A rover's steering housing hangs from its leg between two side pieces, 84 mm apart. This is the right-hand one. Datum: steering axis (x = 0) and the housing's lower face (y = 0); outboard and up are positive.

- Housing: flat side with M8 threads, 16 deep, at x = −60, y = 14, 43 and 72; 6 mm dowels stand out 12 mm at y = 28.5 and 57.5. The flat ends at x = −43.8.
- Knee: bearing 25 × 52 × 15 at (−150, 135), fitted from outside. Its inner ring is clamped to the leg and sets its place.
- Tie rod: a 20 mm sleeve at (−125, 20).
- The leg, 80 mm wide, swings between the two pieces.
- Steering stop: 12 mm pins strike this piece at x = −45, up to y = 24, with 1.4 kN.
- Cable clamps, M5: on top at (−136, 180), and inside at (−122, 52).
- Load: 4.6 kN at the knee, 4.5 kN at the rod.
- 8 a year, in sand.

One flat plate can join all three axes, so I mill it from 20 mm 6061-T6. The bearing sets that thickness: a 16 mm deep seat takes its 15 mm, and a 4 mm lip remains inside. The lip stands 0.2 mm clear of the bearing, so it never fights the clamped inner ring.

Bearing seat and dowel holes are cut in one set-up, because their distance decides whether the two plates line up. The seat is 51.98 mm for a press fit.

The outboard edge lies at x = −45. There it clears the end of the housing's flat by 1.2 mm and serves as the steering stop.

The knee has a 45 mm outer radius, which leaves 19 mm between the bearing and the outer edge; toward the larger pocket 12 mm remain. Round the sleeve 8 mm is enough: 4,500 / (2 × 8 × 20) = 14 MPa. The M8 heads sink 9 mm. Two pockets, 12 deep, save weight and leave 8 mm floors. The top is flat where the clamp sits.

The part in FreeCAD (millimetres):

```python
"""Cheek right."""

import math
import FreeCAD as App
import Part
from FreeCAD import Vector

KNEE = (-150, 135)  # from the steering axis and the steering housing's lower face
ROD_SHIFT = (25, -115)  # from the knee to the tie rod's sleeve
PITCH = {3: 0.5, 4: 0.7, 5: 0.8, 6: 1.0, 8: 1.25, 10: 1.5, 12: 1.75}
CLEAR = {3: 3.4, 4: 4.5, 5: 5.5, 6: 6.6, 8: 9, 10: 11, 12: 13.5}
SINK = {5: 10, 6: 11, 8: 14}  # counterbores for cap screws
LEAD = 0.5  # lead-in chamfers
PRESS = 0.02
DOWEL_PLAY = 0.03  # on the hole that slides over a dowel
POCKET_R = 8
CHEEK_T, CHEEK_LIP, CHEEK_BORE, CHEEK_RELIEF, CHEEK_EAR, CHEEK_EDGE, CHEEK_FOOT = 20, 4, 45, 12, 45, -45, 2
CHEEK_X, CHEEK_SCREWS, CHEEK_DOWELS = -60, (14, 43, 72), (28.5, 57.5)
CHEEK_POCKETS = [[(-84, 50), (-84, 92), (-164, 88), (-142, 50)], [(-64, 116), (-64, 132), (-102, 150), (-102, 116)]]
CHEEK_CREST = 24  # the flat on top, from the knee outward
KNEE_BEARING = (25, 52, 15)  # 6205
ROD_EYE = (KNEE[0] + ROD_SHIFT[0], KNEE[1] + ROD_SHIFT[1])
ROD_SPACER_D = 20
CREST_CLIP = (KNEE[0] + 14, KNEE[1] + CHEEK_EAR)
CREST_TAP = 10
CHEEK_CLIP = (-122, 52)


def on_face(points, z):
    """Places on a level face, each a point and the direction out of the material."""
    return [(Vector(x, y, z), Vector(0, 0, 1)) for x, y in points]


def drill(shape, places, d, depth):
    for point, out in places:
        shape = shape.cut(Part.makeCylinder(d / 2, depth, point, -out))
    return shape


def tap(shape, places, m, depth):
    """Blind tapped holes; the core hole runs three pitches deeper."""
    shape = drill(shape, places, round(m - PITCH[m] + 0.01, 1), depth + 3 * PITCH[m])
    return drill(shape, places, m, depth)


def counterbore(shape, places, m, sunk, depth):
    shape = drill(shape, places, CLEAR[m], depth)
    return drill(shape, places, SINK[m], sunk)


def seat(shape, places, d, depth):
    """Bored or reamed seats with a lead-in."""
    shape = drill(shape, places, d, depth)
    for point, out in places:
        shape = shape.cut(Part.makeCone(d / 2 + LEAD, d / 2, LEAD, point, -out))
    return shape


def hull(circles, z=0):
    """The outline round circles (x, y, radius), given anticlockwise, at height z."""
    def normal(a, b):
        return math.atan2(b[1] - a[1], b[0] - a[0]) - math.acos((a[2] - b[2]) / math.dist(a[:2], b[:2]))

    def rim(c, t):
        return Vector(c[0] + c[2] * math.cos(t), c[1] + c[2] * math.sin(t), z)

    edges = []
    for i, here in enumerate(circles):
        before, after = circles[i - 1], circles[(i + 1) % len(circles)]
        start, end = normal(before, here), normal(here, after)
        middle = start + (end - start) % math.tau / 2
        edges.append(Part.Arc(rim(here, start), rim(here, middle), rim(here, end)).toShape())
        edges.append(Part.LineSegment(rim(here, end), rim(after, end)).toShape())
    return Part.Face(Part.Wire(edges))


cheek = hull([
    (*KNEE, CHEEK_EAR),
    (*ROD_EYE, ROD_EYE[1] - CHEEK_FOOT),
    (CHEEK_EDGE - 4, CHEEK_FOOT + 4, 4),
    (CHEEK_EDGE - 10, KNEE[1] + 2, 10),
    (KNEE[0] + CHEEK_CREST, CREST_CLIP[1] - 10, 10),
]).extrude(Vector(0, 0, CHEEK_T))
for corners in CHEEK_POCKETS:
    pocket = hull([(x, y, POCKET_R) for x, y in corners], CHEEK_T)
    cheek = cheek.cut(pocket.extrude(Vector(0, 0, -CHEEK_RELIEF)))
cheek = tap(cheek, [(Vector(*CREST_CLIP, CHEEK_T / 2), Vector(0, 1, 0))], 5, CREST_TAP)
cheek = drill(cheek, on_face([CHEEK_CLIP], CHEEK_T), 5, CHEEK_T)  # tapped M5
cheek = seat(cheek, on_face([KNEE], CHEEK_T), KNEE_BEARING[1] - PRESS, CHEEK_T - CHEEK_LIP)
cheek = drill(cheek, on_face([KNEE], CHEEK_T), CHEEK_BORE, CHEEK_T)
cheek = counterbore(cheek, on_face([(CHEEK_X, y) for y in CHEEK_SCREWS], CHEEK_T), 8, 9, CHEEK_T)
cheek = drill(cheek, on_face([(CHEEK_X, y) for y in CHEEK_DOWELS], CHEEK_T), 6 + DOWEL_PLAY, CHEEK_T)  # reamed
cheek = seat(cheek, on_face([ROD_EYE], CHEEK_T), ROD_SPACER_D, CHEEK_T)  # reamed

result = cheek.removeSplitter()
Part.show(result)
```
